This part anchors the fixed end of an electric lift actuator to the inside of a mower's steel side plate. The actuator's eye is 19.5 mm wide and turns by about 3 degrees on a shoulder screw with a 12 mm shoulder, 20 mm long, and an M10 thread 16 mm long; the middle of the eye must stand 51 mm from the plate. The actuator pushes or pulls with up to 3 kN at right angles to the screw, outdoors in wet and dust, and 400 are needed a year.

The load acts 51 mm from the plate, so the root sees 3000 N × 51 mm = 153 N m. A solid 32 mm bar carries that at 48 MPa, which plain S235 bears easily, and S235 welds well to the plate.

The length follows from the eye: 51 mm less half of the 20 mm shoulder is 41 mm. The free end is faced square, because the screw's shoulder seats on it.

The M10 thread is 20 mm deep for a 16 mm screw. The drilled hole below it stops about 15 mm short of the root, so the most heavily bent section stays solid. The part is turned from bar, tapped and parted off in one set-up, with a 1 mm chamfer at the free end. The other end stays flat for the weld.

CAD program (CadQuery, mm):

```python
"""Actuator boss."""

import math
import cadquery as cq

PITCH = {3: 0.5, 4: 0.7, 5: 0.8, 6: 1, 8: 1.25, 10: 1.5, 12: 1.75}
TAP_DRILL = {5: 4.2, 6: 5, 8: 6.8, 10: 8.5, 12: 10.2}
BODY_X, SIDE_T = 407, 8  # outer face of the side plates
INNER_X = BODY_X - SIDE_T
CRANK_T = 12
LEVER_X = 326
ACTUATOR_PIN_L = 20
ACTUATOR_X = LEVER_X + CRANK_T + ACTUATOR_PIN_L / 2
BOSS_D, BOSS_L, BOSS_TAP = 32, INNER_X - ACTUATOR_X - ACTUATOR_PIN_L / 2, 20


def tan(degrees):
    return math.tan(math.radians(degrees))


def turned(profile):
    """A solid of revolution about z from (radius, z) points."""
    return cq.Workplane("XZ").polyline(profile).close().revolve(360, (0, 0, 0), (0, 1, 0))


def blind_thread(d, face, depth):
    """Profile of a tapped hole in an end face, from its mouth down to the drill's point."""
    core, floor = TAP_DRILL[d] / 2, face - depth - 3 * PITCH[d]
    return [(d / 2, face), (d / 2, face - depth), (core, face - depth), (core, floor), (0, floor - core * tan(20))]


result = turned([(0, 0), (BOSS_D / 2, 0), (BOSS_D / 2, BOSS_L - 1), (BOSS_D / 2 - 1, BOSS_L), *blind_thread(10, BOSS_L, BOSS_TAP)])
```
